- A dark trim on a robot's forehead that hides a camera but leaves its two lenses free.
- Datum: head's mid-plane, heights above the bench; mm.
- Face: an upright cylinder of radius 220. The helmet's wall is 4.5 thick and can be recessed to suit.
- The helmet has a round-ended opening, 62 x 12, centred at height 962, which must not show.
- Lenses: 7 across, 25 to each side, at height 962. They look 20 degrees down, with a field of 87 x 58 degrees. Their front rims end 1 behind the face.
- Below, a glossy visor ends at height 946. Above about 980 the crown curves away, and lower toward the sides.
- Touched and wiped now and then; dry laboratory.
- 50 a year.

Black acrylic matches the glossy visor below and hides the opening. A 2 mm sheet is cut flat by laser and bent hot over a form of the face's radius; it curves one way only, so no mould is needed. Set into the helmet, it leaves 2.5 mm of wall behind it.

The window is 96 mm wide and 22 mm high. It covers the 62 x 12 mm opening with 17 mm at the ends and 5 mm above and below, where it is bonded. It stops 5 mm above the visor. The upper corners have a radius of 17 mm to follow the crown, and the lower ones 3 mm.

The lenses look through two open 9 mm holes instead of tinted sheet. A lens's centre lies about 2.1 mm behind the face, and its ray to a lower corner of the field has moved about 4 mm when it leaves the hole. The hole's edge is 4.5 mm away, so the whole field stays free.

The model, in CadQuery:

```python
"""Brow window."""

import math
import cadquery as cq

LEFT, RIGHT = 1, -1
FACE_Y = -101
FACE_R = 220
VISOR_T = 2
BROW, BROW_Z = (96, 22), 962
LENS_X = 25
LENS_D = 9


def brow_outline():
    w, h = BROW
    x, y = w / 2, h / 2
    low, high = 3, h - 5  # corner radii
    return (
        cq.Workplane("XY", origin=(0, BROW_Z, 0))
        .moveTo(low - x, -y)
        .lineTo(x - low, -y)
        .tangentArcPoint((x, low - y), relative=False)
        .lineTo(x, y - high)
        .tangentArcPoint((x - high, y), relative=False)
        .lineTo(high - x, y)
        .tangentArcPoint((-x, y - high), relative=False)
        .lineTo(-x, low - y)
        .tangentArcPoint((low - x, -y), relative=False)
        .close()
        .val()
    )


def pane(flat):
    """Its edges lean toward the middle of the face's curve."""
    middle_r = FACE_R - VISOR_T / 2

    def rim(y):
        edges = []
        for e in flat.Edges():
            points = [e.positionAt(k / 6) for k in range(7)]
            edges.append(cq.Edge.makeSpline([
                cq.Vector(math.tan(p.x / middle_r) * (FACE_Y + FACE_R - y), y, p.y)
                for p in points
            ]))
        return cq.Wire.assembleEdges(edges)

    return cq.Workplane(obj=cq.Solid.makeLoft([rim(FACE_Y - 3), rim(FACE_Y + 22)], True))


def lens_outlines():
    return [
        cq.Workplane("XY", origin=(side * LENS_X, BROW_Z, 0)).circle(LENS_D / 2).val()
        for side in (LEFT, RIGHT)
    ]


def face_shell():
    """The curve of the face, as thick as the visor."""
    return (
        cq.Workplane("XY", origin=(0, FACE_Y + FACE_R, 700))
        .circle(FACE_R)
        .circle(FACE_R - VISOR_T)
        .extrude(400)
    )


def make_brow_window():
    window = pane(brow_outline()).intersect(face_shell())
    for hole in lens_outlines():
        window = window.cut(pane(hole))
    return window


result = make_brow_window()
```
